- The foot by which a patient couch hangs from its turntable. Everything behind it is cantilevered.
- Datum: the foot's centre; x across, y along the couch.
- Below: a flat steel seat on the turntable, with M16 threads at x = ±165, y = −60, 0 and 60, and 12 mm dowels at (165, 30) and (−165, −30).
- Above: two 80 mm square tubes along y, centred at x = ±90, which end 82 mm in front of the centre.
- The couch's cables, a 16 mm bundle with plugs, come up through the middle between the tubes.
- Load: about 5 kN m tipping the couch backward when a 135 kg patient sits at its far end. The couch must go back to the same place after removal.
- Indoors. 40 a year.

A tipping moment of 5 kN m about the centre is about 4.4 kN m at the foot's rear edge, and pulls the front screws with up to 11 kN each. Those screws stand 35 mm outside the tubes, so the plate bends there. At 25 mm thick, a 60 mm strip per screw sees 11,000 × 35 / 6,250 = 62 MPa. At 12 mm it would be about 267 MPa and would yield.

I use S235 because the tubes are welded to it. It's laser-cut to 380 x 176 mm with 20 mm corners, which leaves 25 mm or more from hole centres to the edges.

A 44 x 130 mm slot in the middle passes cables and plugs. The six 17.5 mm holes only clamp. Two dowels, tight in the turntable, set the couch's position, so it returns there after service. For that the plate must slide over them, so its dowel holes are 12.03 mm. At 11.98 mm, like the turntable's, they would grip the 12 mm pins by 0.02 mm, and the couch would have to be forced off and on. Welding can also shift those two holes by tenths of a millimetre, so they wait until the tubes are on; the model shows them finished, and the laser leaves them out. I ask the turntable's designer to leave its two holes undrilled until then, too. Then the couch is screwed down, and plate and turntable are drilled and reamed together to 11.98 mm. The plate's holes alone are then reamed to 12.03 mm, and the pins pressed into the turntable. They sit off-centre in opposite directions, 335 mm apart.

The model, in OpenSCAD:

```openscad
// Outrigger pad.

$fn = 96;

CLEAR_16 = 17.5;  // ISO 273 medium
EDGE_BREAK = 0.3;  // cut edges of sheets too large to tumble are dressed by hand before they are coated
DOWEL_PLAY = 0.03;  // the pins are tight in the turntable only
PAD = [380, 176];
PAD_T = 25;
PAD_R = 20;
PAD_BOLTS = [for (x = [-165, 165], y = [-60, 0, 60]) [x, y]];
PAD_WAY = [44, 130];
PAD_DOWELS = [[165, 30], [-165, -30]];

eps = 0.01;

// Rounded block on z = 0; its corner radius runs from r1 to r2 about fixed centres.
module rounded_block(size, h, r1, r2) {
    hull()
        for (x = [-1, 1], y = [-1, 1])
            translate([x * (size[0] / 2 - PAD_R), y * (size[1] / 2 - PAD_R), 0])
                cylinder(h = h, r1 = r1, r2 = r2);
}

module holes(diameter, places) {
    for (p = places)
        translate([p[0], p[1], -eps])
            cylinder(h = PAD_T + 2 * eps, d = diameter);
}

module blank() {
    hull() {
        rounded_block(PAD, PAD_T, PAD_R - EDGE_BREAK, PAD_R - EDGE_BREAK);
        translate([0, 0, EDGE_BREAK])
            rounded_block(PAD, PAD_T - 2 * EDGE_BREAK, PAD_R, PAD_R);
    }
}

module way() {
    translate([0, 0, -eps])
        rounded_block(PAD_WAY, PAD_T + 2 * eps, PAD_R, PAD_R);

    // broken edges, top and bottom
    translate([0, 0, PAD_T - EDGE_BREAK - eps])
        rounded_block(PAD_WAY, EDGE_BREAK + 2 * eps, PAD_R - eps, PAD_R + EDGE_BREAK + eps);
    translate([0, 0, -eps])
        rounded_block(PAD_WAY, EDGE_BREAK + 2 * eps, PAD_R + EDGE_BREAK + eps, PAD_R - eps);
}

difference() {
    blank();
    way();
    holes(CLEAR_16, PAD_BOLTS);
    holes(12 + DOWEL_PLAY, PAD_DOWELS);  // not cut by the laser: drilled and reamed with the turntable, once the tubes are welded on
}
```
